Two starter batteries ride on a flat steel shelf in a robot that climbs kerbs. Design what holds one down; each battery has its own, so 80 a year.

Take the middle of the battery's foot as zero. The battery is 260 mm long, 175 mm wide and 200 mm high, and weighs 20 kg. The shelf has two M8 nuts on the long centre line, 150.7 mm either side of zero. The terminals, 18 mm across, stand on top, 100 mm either side of the middle along the battery and 60 mm off the centre line.

Shocks reach 3 g, so 600 N upward and as much sideways. Nothing metal may come within 20 mm of a terminal. A mechanic removes it with two screws through a side door. Battery cases vary by a few millimetres.

Two screws and a terminal on each end of one long side point to a strap along the centre line, well away from both posts. It is 40 mm wide, so its edge stays 31 mm from a terminal.

A plain strap would let the battery's top slide out sideways. Two arms therefore cross the top at the middle and hook 29 mm down over the long sides. Legs and hooks stand 3 mm off the case, which covers its variation in length and width. Its height needs room too: if the top touched a case of 200 mm just as the feet reach the shelf, a case 3 mm lower would lie loose, and one 3 mm higher would keep the feet off the shelf. The top therefore stands 3 mm above a case of 200 mm, and rubber packing of up to 6 mm, to suit the case, fills the gap. It is glued under the top as two strips, 20 mm wide, one at each end of the case.

It is one laser-cut cross of 2.66 mm S235 with six bends and two 9 mm holes. Against the upward shock the bend at the foot decides. Half of 600 N acts 16.3 mm from the leg: 300 × 16.3 / 47 mm³ = 104 MPa, under half the yield. The packing presses on the top 14.3 mm from the leg, which gives 300 × 14.3 / 47 = 91 MPa there; packing under the middle would bend the top beyond its yield. How far the legs lean under the sideways shock is to be tested.

The strap does not hold the battery's foot sideways. Nearly half of that shock, about 275 N, lands there, and friction on the flat shelf gives only some 0.3 × 200 = 60 N. The shelf's designer is therefore asked for a steel lip along each long side of the foot, 3 mm thick, 20 mm high and 2.5 mm off the case, before the strap is used. The shelf ends 2.5 mm outside the case, so the outer lip is welded to its edge, which leaves over 2 mm to the hull's wall. The strap's feet lie at the case's ends and its hooks 150 mm above the lips, clear of both. The model holds only the strap. To keep the battery from tipping over a lip, the strap then has to pull down with (600 × 100 − 200 × 87.5) / 87.5 = 486 N, less than in the upward shock.

The model, in CadQuery:

```python
"""Battery strap. Runs along x; two arms hook over the battery's long sides."""

import cadquery as cq

COVER = 2.66
BEND_RADIUS = 3
CLEAR = {3: 3.4, 4: 4.5, 5: 5.5, 6: 6.6, 8: 9, 10: 11, 12: 13.5, 16: 18}
SIDES = (-1, 1)  # left, right
BATTERY = (175, 260, 200)
STRAP_WIDTH = 40
STRAP_FOOT = 32
PACKING = 3  # gap above a case of 200; rubber strips at both ends of the top fill it

STRAP_SPAN = BATTERY[1] + 2 * COVER + STRAP_FOOT + 4

(reach, half), high, edge = (size / 2 + COVER + 3 for size in BATTERY[:2]), BATTERY[2] + PACKING + COVER, STRAP_WIDTH / 2
outer = BEND_RADIUS + COVER
toe = half + STRAP_FOOT - 5
tip = high - PACKING - STRAP_FOOT

# top, leg and foot
strap = (
    cq.Workplane("XZ")
    .moveTo(0, high)
    .lineTo(half - outer, high)
    .tangentArcPoint((half, high - outer), relative=False)
    .lineTo(half, COVER + BEND_RADIUS)
    .tangentArcPoint((half + BEND_RADIUS, COVER), relative=False)
    .lineTo(toe, COVER)
    .lineTo(toe, 0)
    .lineTo(half + BEND_RADIUS, 0)
    .tangentArcPoint((half - COVER, outer), relative=False)
    .lineTo(half - COVER, high - outer)
    .tangentArcPoint((half - outer, high - COVER), relative=False)
    .lineTo(0, high - COVER)
    .close()
    .extrude(edge, both=True)
    .mirror("YZ", union=True)
)

# arms with their hooks
hooks = (
    cq.Workplane("YZ")
    .moveTo(0, high)
    .lineTo(reach - outer, high)
    .tangentArcPoint((reach, high - outer), relative=False)
    .lineTo(reach, tip)
    .lineTo(reach - COVER, tip)
    .lineTo(reach - COVER, high - outer)
    .tangentArcPoint((reach - outer, high - COVER), relative=False)
    .lineTo(0, high - COVER)
    .close()
    .extrude(edge, both=True)
    .mirror("XZ", union=True)
)

holes = (
    cq.Workplane("XY")
    .pushPoints([(end * STRAP_SPAN / 2, 0) for end in SIDES])
    .circle(CLEAR[8] / 2)
    .extrude(COVER)
)

result = strap.union(hooks).cut(holes)
```
